Each joint of a delta robot's arm has one of these shafts, which lets a pair of forearms swing in two directions. From the shaft's middle: it turns in two flanged bearings with an 8 mm bore, set in an 18 mm wide boss with 0.8 mm flanges outside, and round-wire snap rings of 0.8 mm hold it at 9.8 mm on both sides. The forearms' forks sit 28 mm out at each end, on pins square to the shaft. Each pin runs in two flanged bearings, 2 x 5 x 2.3 mm with 0.6 mm flanges, pressed in from opposite sides, and their inner rings stand 0.3 mm proud of the flanges; the fork's gap is 5.4 mm, its cheeks are 8 mm wide and it swings 50° each way. A forearm pulls or pushes along its own length with up to 100 N, reversing at every move. The shaft moves with the arm, so its mass counts. Six a machine means 1,800 a year.

Low mass and a reversing load point to 7075. The shaft is turned to 8 mm and 64 mm long, then both ends are milled flat and reamed.

Each end becomes a tongue 3.5 mm thick. That holds two bearings back to back, with 1.7 mm of each in the metal, and fits the fork's gap with the flanges outside. The tongue begins 11 mm inboard of the pin, so the fork's cheeks clear the round part at 50°. Its full width lies in the plane of the forearm's pull, where bending needs it.

The snap ring grooves have a 7.2 mm root. There a forearm square to the shaft causes 100 × 17.8 / 36.6 = 49 MPa, low for this alloy even with the groove's notch effect. Outside the grooves the diameter drops by 0.1 mm, so a bearing slides over the end. The first is then pressed across the middle, nearly 20 mm, up to the far snap ring; the second only meets its tight seat at the last. The seats for the small bearings are reamed to 4.99 mm for a light press.

CAD program (CadQuery, mm):

```python
"""Cross shaft."""

import cadquery as cq

PAIR = 56
BOSS = 18
SHAFT_D = 8
SHAFT_FLANGE = (13.6, 0.8)
RING_WIRE, RING_GROOVE, TONGUE, TONGUE_FROM = 0.8, (7.2, 1), 3.5, 17  # ring and groove to DIN 7993 A8
RING_Z = BOSS / 2 + SHAFT_FLANGE[1]
PIN_BEARING = (2, 5, 2.3)
PLAY = 0.05
TIGHT = 0.01
PIN_SEAT = round(PIN_BEARING[1] - TIGHT, 2)  # reamed

r, end, (root, wide) = SHAFT_D / 2, PAIR / 2 + SHAFT_D / 2, RING_GROOVE
groove = RING_Z + RING_WIRE / 2
slim = r - PLAY
rounding = r - 0.5

# turned shaft with rounded ends
shaft = (
    cq.Workplane("XZ")
    .moveTo(0, -end)
    .lineTo(slim - rounding, -end)
    .tangentArcPoint((slim, rounding - end), relative=False)
    .lineTo(slim, -groove)
    .lineTo(r, -groove)
    .lineTo(r, groove)
    .lineTo(slim, groove)
    .lineTo(slim, end - rounding)
    .tangentArcPoint((slim - rounding, end), relative=False)
    .lineTo(0, end)
    .close()
    .revolve(360, (0, 0, 0), (0, 1, 0))
)

# ring grooves
ring_grooves = (
    cq.Workplane("XZ")
    .pushPoints([((root + wide) / 2, -groove), ((root + wide) / 2, groove)])
    .circle(wide / 2)
    .revolve(360, (0, 0, 0), (0, 1, 0))
)
shaft = shaft.cut(ring_grooves)

# flats that leave a tongue at each end
flats = (
    cq.Workplane("XZ")
    .rarray(r + TONGUE / 2, end + TONGUE_FROM, 2, 2)
    .rect(r - TONGUE / 2, end - TONGUE_FROM)
    .extrude(r, both=True)
)
shaft = shaft.cut(flats)

# pin bearing seats, chamfered on both sides
seats = (
    cq.Workplane("YZ")
    .pushPoints([(0, -PAIR / 2), (0, PAIR / 2)])
    .circle(PIN_SEAT / 2)
    .extrude(r, both=True)
)
shaft = (
    shaft.cut(seats)
    .edges("%CIRCLE")
    .filter(lambda e: abs(e.radius() - PIN_SEAT / 2) < 1e-4)
    .chamfer(0.2)
)

result = shaft
```
